- Where: at each end of the pins that hold a crusher's cylinders in its frame.
- Job: keeps the pin from sliding out, and keeps in a round key beside it.
- Datum: the pin's axis, at the frame's machined face. The pin ends flush with it.
- Pin: 110 mm, with three M12 threads, 28 mm deep, at radius 25 mm, 120° apart.
- Frame: the hole's mouth is 112 mm across; the machined face is 140 mm across.
- Key: 12 mm in diameter, centred at radius 54 mm, half in the pin and half in the frame.
- Rubble strikes the outside, and rust may hold the part fast after years of work.
- 600 a year.

A round cap covers all three things: pin, key and the edge of the frame. The key reaches to radius 60 mm, so the cap is 120 mm across. That also gives it a 4 mm ring of contact outside the hole's mouth, enough to stop the pin in that direction.

I turn it from a slice of S355 bar, 18 mm thick. The M12 heads are sunk 12 mm, flush with the outside, so rubble can't shear them or round their sockets. Below them 6 mm of steel remains, and M12 × 30 screws reach 24 mm into the pin.

Three M8 threads lie between the screws at radius 36 mm. Bolts driven through them push on the pin's solid end and jack off a rusted cap. The outer rim has a 3 mm chamfer, and the caps are tumbled and painted.

CAD program (CadQuery, mm):

```python
"""Frame pin cap."""

import math
import cadquery as cq


def sin(angle):
    return math.sin(math.radians(angle))


def cos(angle):
    return math.cos(math.radians(angle))


def polar(radius, angle):
    return radius * cos(angle), radius * sin(angle)


M8 = (8, 1.25, 6.8)
CAP_D, CAP_THICK, CAP_SCREW_R, CAP_JACK_R, CAP_SINK = 120, 18, 25, 36, 12
CAP_SCREW_ANGLES = (90, 210, 330)

CAP_SCREWS = [polar(CAP_SCREW_R, angle) for angle in CAP_SCREW_ANGLES]
CAP_JACKS = [polar(CAP_JACK_R, angle + 60) for angle in CAP_SCREW_ANGLES]

cap = (
    cq.Workplane("XY")
    .circle(CAP_D / 2)
    .extrude(CAP_THICK)
    .faces(">Z")
    .edges()
    .chamfer(3)
    .faces(">Z")
    .workplane(origin=(0, 0, CAP_THICK))
    .pushPoints(CAP_SCREWS)
    .cboreHole(13.5, 20, CAP_SINK)
    .faces(">Z")
    .workplane(origin=(0, 0, CAP_THICK))
    .pushPoints(CAP_JACKS)
    .hole(M8[0])
)

result = cap
```
